A plotter's pen head is held to the end of a square arm by one central screw, so it could turn. A second piece, just behind the head, has to stop that.

- Arm: 20 x 20 slotted profile. Its top slot takes an M3 slot nut, anywhere along its length.
- Head: a flat face square to the arm, flush with the arm's end. Two M3 screws pass through it at 21.5 mm either side of the arm's centre and 2 mm above it. They also clamp this piece.
- The pen drags with up to 1 N, 68 mm below the arm's centre.
- A servo sits under the arm, from 11.9 mm below its centre downward. Keep clear of it.
- The buyer fits it from above with an M3 x 20 screw. 400 a year.

Turning is stopped by something that grips the arm on its flat top and reaches out to both head screws. That is a bridge shape, and it can be cut from flat sheet: 8 mm acrylic, by laser.

The notch is 20.5 mm wide, so it drops over the arm with 0.25 mm a side and seats on the top face. One M3 screw runs down through the sheet's own thickness into the slot nut, in a 3.4 mm hole that leaves 2.3 mm of wall on each side. The laser cannot cut this hole, which runs in from the sheet's edge: it is drilled afterwards, 16 mm deep from the top edge down to the notch, in a jig that centres it in the thickness. The top stands 16 mm above the arm, so an M3 x 20 reaches 4 mm into the profile. The moment to hold is only 1 N × 68 mm = 0.07 N m; 200 N of clamping on a seat 8.5 mm to each side, where the arm's corners begin to round, resists 1.7 N m, far more.

The ears reach 27.5 mm out, round the head screws, and end 4 mm below centre, well above the servo.

The part in OpenSCAD (millimetres):

```openscad
// Saddle. Sits astride the arm, screwed to its top slot, and keeps the head from turning on its centre screw.

$fn = 96;

CELL = 20;  // grid, and the side of the arm
THICK = 8;
CLEAR = 3.4;  // M3
HEAD_SCREW = [21.5, 2];
SADDLE = [[14, 26], [24, 10], [27.5, 9], [27.5, -4]];
SADDLE_PLAY = 0.5;
LIFT_R = 2;
SIDES = [-1, 1];
eps = 0.01;

// A whole outline from its right half.
function mirrored(half) =
    concat(half, [for (i = [len(half) - 1 : -1 : 0]) [-half[i][0], half[i][1]]]);

// Rounds the outer and the inner corners.
module fillet(r) {
    offset(r = r) offset(delta = -r)
        offset(r = -r) offset(delta = r)
            children();
}

module outline() {
    difference() {
        fillet(LIFT_R) polygon(mirrored(SADDLE));
        translate([-(CELL + SADDLE_PLAY) / 2, -CELL / 2])
            square([CELL + SADDLE_PLAY, CELL]);
    }
}

module saddle() {
    difference() {
        linear_extrude(THICK) outline();
        for (s = SIDES)
            translate([s * HEAD_SCREW[0], HEAD_SCREW[1], -eps])
                cylinder(d = CLEAR, h = THICK + 2 * eps);
        translate([0, SADDLE[0][1] + eps, THICK / 2])
            rotate([90, 0, 0])
                cylinder(d = CLEAR, h = SADDLE[0][1] - CELL / 2 + 2 * eps);
    }
}

saddle();
```
